Along each side of a cargo deck runs a straight edge member, 100 a year, outdoors, lying on a thin lid that is propped at 20, 307, 552 and 797 mm from the rear corner. At that corner it meets a 20 mm round tube at 90 degrees, and at 925 mm another that turns inward by 52.8 degrees. Six 20 mm cross tubes join its inner side every 122.7 mm, a battery support joins at 899 mm, 16 mm guard posts stand on it at 736 and 925 mm, and three strap tabs at 41, 301 and 561 mm pull with 400 N each. Half of a 100 kg payload, 500 N, may rest anywhere between the props.

Bending between the props decides the section. The longest gap is 287 mm, so 500 N in its middle gives 500 x 287 / 4 = 36 N m. Round tube of 20 x 1.5 mm has a section modulus of 375 mm³, which makes 96 MPa at rest. The 235 MPa yield of S235 leaves room for jolts of 2.4 times that.

The same 20 mm diameter as the neighbouring tubes lets both corners be plain mitres: 45 degrees at the rear and 26.4 degrees, half of the turn, at the front. Two saw cuts finish the piece. The mitres also close the tube's ends once they are welded, so rain stays out.

The cross tubes are notched to fit this one, so it needs no holes or notches of its own and keeps its full section where the load comes in.

CAD program (CadQuery, mm):

```python
"""Side rail."""

import math
import cadquery as cq

TUBE_D = 20
TUBE_WALL = 1.5
DECK_X = 497
DECK_Y = 232
CAGE_X = 239
CAGE_CORNER_X = 428
CAGE_NOSE_Y = 141
CORNER_ANGLE = math.degrees(math.atan2(DECK_Y - CAGE_NOSE_Y, DECK_X - CAGE_CORNER_X))
CORNER_L = math.hypot(DECK_Y - CAGE_NOSE_Y, DECK_X - CAGE_CORNER_X)


RAILS = {
    "side_rail": (DECK_X + CAGE_CORNER_X, 45, CORNER_ANGLE / 2),
    "cage_rail": (CAGE_CORNER_X - CAGE_X, 45, CORNER_ANGLE / 2),
    "corner_rail": (CORNER_L, CORNER_ANGLE / 2, 45 - CORNER_ANGLE / 2),
    "nose_rail": (2 * CAGE_NOSE_Y, 45 - CORNER_ANGLE / 2, 45 - CORNER_ANGLE / 2),
    "rear_rail": (2 * DECK_Y, 45, 45),
}


def tube(d, start, end):
    return (
        cq.Workplane("YZ", origin=(start, 0, 0))
        .circle(d / 2)
        .circle(d / 2 - TUBE_WALL)
        .extrude(end - start)
    )


def rail(length, start, end):
    """Along x from 0; the inside of the frame is toward +y."""
    start_run = TUBE_D * math.tan(math.radians(start))
    end_run = TUBE_D * math.tan(math.radians(end))
    mitres = (
        cq.Workplane("XY")
        .polyline([
            (-start_run, -TUBE_D),
            (length + end_run, -TUBE_D),
            (length - end_run, TUBE_D),
            (start_run, TUBE_D),
        ])
        .close()
        .extrude(TUBE_D, both=True)
    )
    return tube(TUBE_D, -TUBE_D, length + TUBE_D).intersect(mitres)


result = rail(*RAILS["side_rail"])
```
